- Job: protect the coil by which a sewer crawler is found from the street. The coil radiates at 512 Hz, upwards through this part.
- Datum: the tail's flat top, z = 0, with the coil's axis along y at x = 0; x runs forward.
- Coil: 9 mm in diameter, 64 mm long, lying on the top and centred on y = 0. Its lead goes straight down.
- Threads in the tail: M3 at x = 10, y = 0 and ±44.
- The folded carrying handle's steel brace, 12 mm wide, rests on the cover at z = 12, from x = 2 to 14.
- Room on the tail: x -12 to 18, y ±60.
- Wet, gritty, knocked by handle and tether. The coil is sealed by itself.
- 200 a year.

The field has to get out, so metal is ruled out: at 512 Hz, eddy currents in it would damp the coil. Acetal is tough, takes up little water and mills cleanly. For 200 a year a mould wouldn't pay, so the cover is milled from plate on both faces.

It is a block 26 x 104 x 12 mm, whose height puts the top where the handle's brace comes to rest. A slot 9.2 mm wide and deep takes the coil and leaves a 2.8 mm roof. The slot is 75 mm long, because a cutter leaves round ends and the coil's ends are square.

The rear top edge has a 5 mm chamfer, so that the tether slides over it. That leaves about 1.6 mm at the slot's corner, the thinnest place. The three screw heads are sunk 6 mm, clear of the brace, with 6 mm of plastic under each.

CAD program (CadQuery, mm):

```python
"""Sonde cover, placed as on the crawler: the tail's top is at z = 60 and the coil's axis at x = -234."""

import math
import cadquery as cq

CLEAR = {2: 2.4, 2.5: 2.9, 3: 3.4, 4: 4.5, 5: 5.5, 6: 6.6, 8: 9}  # ISO 273 medium
CAP_HEAD = {2: 3.8, 2.5: 4.5, 3: 5.5, 4: 7, 5: 8.5, 6: 10, 8: 13}  # ISO 4762
DECK_Z = 60
SONDE_X, SONDE_Y, SONDE_TOP = (-243, -217), 52, 72
SONDE_SCREWS = [(-224, y) for y in (-44, 0, 44)]
SONDE_COIL = (-234, 9, 64)


def make_sonde_cover():
    (x0, x1), (coil_x, coil_d, coil_l) = SONDE_X, SONDE_COIL
    cover = (
        cq.Workplane("XY", origin=((x0 + x1) / 2, 0, DECK_Z))
        .rect(x1 - x0, 2 * SONDE_Y)
        .extrude(SONDE_TOP - DECK_Z)
        .edges("|Z")
        .fillet(2)
    )
    bevel = (
        cq.Workplane("XZ", origin=(0, SONDE_Y, 0))
        .polyline([(x0, SONDE_TOP - 5), (x0 + 5, SONDE_TOP), (x0, SONDE_TOP)])
        .close()
        .extrude(2 * SONDE_Y)
    )
    coil = (
        cq.Workplane("XY", origin=(coil_x, 0, DECK_Z))
        .slot2D(coil_l + 2 + coil_d + 0.2, coil_d + 0.2, 90)
        .extrude(coil_d + 0.2)
    )
    return (
        cover.cut(bevel)
        .cut(coil)
        .faces(">Z")
        .workplane(origin=(0, 0, SONDE_TOP))
        .pushPoints(SONDE_SCREWS)
        .cboreHole(CLEAR[3], math.ceil(2 * CAP_HEAD[3] + 0.5) / 2, 6)
    )


result = make_sonde_cover()
```
